Hold-down wanted for an upright petrol tank on a rough-going machine, 20 a year. Full, the tank weighs 7.4 kg, and it must stay put at 5 g upward.

The tank is 150 mm wide, 170 mm long and 300 mm high, and stands on a steel cradle. Datum is the middle of its base. The cradle has two M8 studs, 111 mm from the middle along the tank's length, one at each end. A duct wall stands 127 mm from the middle beyond one of them. On top, a filler neck 50 mm across has its centre 42 mm to one side of the long centre line, and a fuel tap's valve starts 27 mm to the other side.

The tank must come out upward for cleaning. It stands in moving outside air, with some damp and petrol vapour.

I lead one strap over the tank along its centre line and down to the two studs. It is 25 × 3 mm flat bar in S235, bent to a hat with four bends and then drilled.

The filler neck begins 17 mm from the centre line. At 25 mm wide, the strap passes it with 4.5 mm to spare.

Inside it is 171 mm wide, so it slips over the 170 mm tank, and its top rests on the tank at 300 mm. The feet end 125 mm from the middle, 2 mm short of the duct's wall. Their 9.5 mm holes give the M8 studs some play. Two nuts free the tank.

At 5 g the tank pulls up with 363 N, half on each leg. At 24 mm from leg to stud that is 4.4 N m, or at most 187 MPa across the stud's hole, under the steel's yield of 235 MPa.

CAD program (OpenSCAD, mm):

```openscad
// Tank strap.

$fn = 96;

TANK = [150, 170, 300];
STRAP_T = 3;
STRAP_W = 25;
STRAP_FOOT = 40;
STRAP_STUD = 26;
STUD_HOLE = 9.5;

function unit(v) = v / norm(v);
function left(w) = [-w.y, w.x];

// Points of the bend at p between the ways a and b, at d to the left of the middle line.
function bend(p, a, b, t, r, d) =
    let (
        inside = sign(cross(a, b)),
        centre = p + inside * (r + t / 2) * (left(a) + left(b)) / (1 + a * b),
        radius = r + t / 2 - inside * d,
        start = atan2(a.y, a.x),
        turn = inside * acos(a * b),
        steps = ceil($fn / 4)
    )
    [for (i = [0:steps])
        let (h = start + turn * i / steps)
        centre - inside * radius * [-sin(h), cos(h)]];

// One face of the folded sheet, at d to the left of the middle line.
function face(path, t, r, d) =
    let (
        n = len(path),
        ways = [for (i = [0:n - 2]) unit(path[i + 1] - path[i])]
    )
    [
        path[0] + d * left(ways[0]),
        for (i = [1:n - 2]) each bend(path[i], ways[i - 1], ways[i], t, r, d),
        path[n - 1] + d * left(ways[n - 2])
    ];

// Section of a folded sheet: path is its middle line, r the inside radius of each bend.
module folded(path, t, r) {
    right_face = face(path, t, r, -t / 2);
    left_face = face(path, t, r, t / 2);
    polygon([
        each right_face,
        for (i = [len(left_face) - 1:-1:0]) left_face[i]
    ]);
}

function strap_path(load) =
    let (
        leg = load[1] / 2 + 0.5 + STRAP_T / 2,
        foot = load[1] / 2 + STRAP_FOOT,
        top = load[2] + STRAP_T / 2
    )
    [[-foot, STRAP_T / 2], [-leg, STRAP_T / 2], [-leg, top],
     [leg, top], [leg, STRAP_T / 2], [foot, STRAP_T / 2]];

module band(load) {
    difference() {
        rotate([90, 0, 0])
            linear_extrude(STRAP_W, center = true)
                folded(strap_path(load), STRAP_T, STRAP_T);
        for (side = [-1, 1])
            translate([side * (load[1] / 2 + STRAP_STUD), 0, 0])
                cylinder(d = STUD_HOLE, h = 4 * STRAP_T, center = true);
    }
}

band(TANK);
```
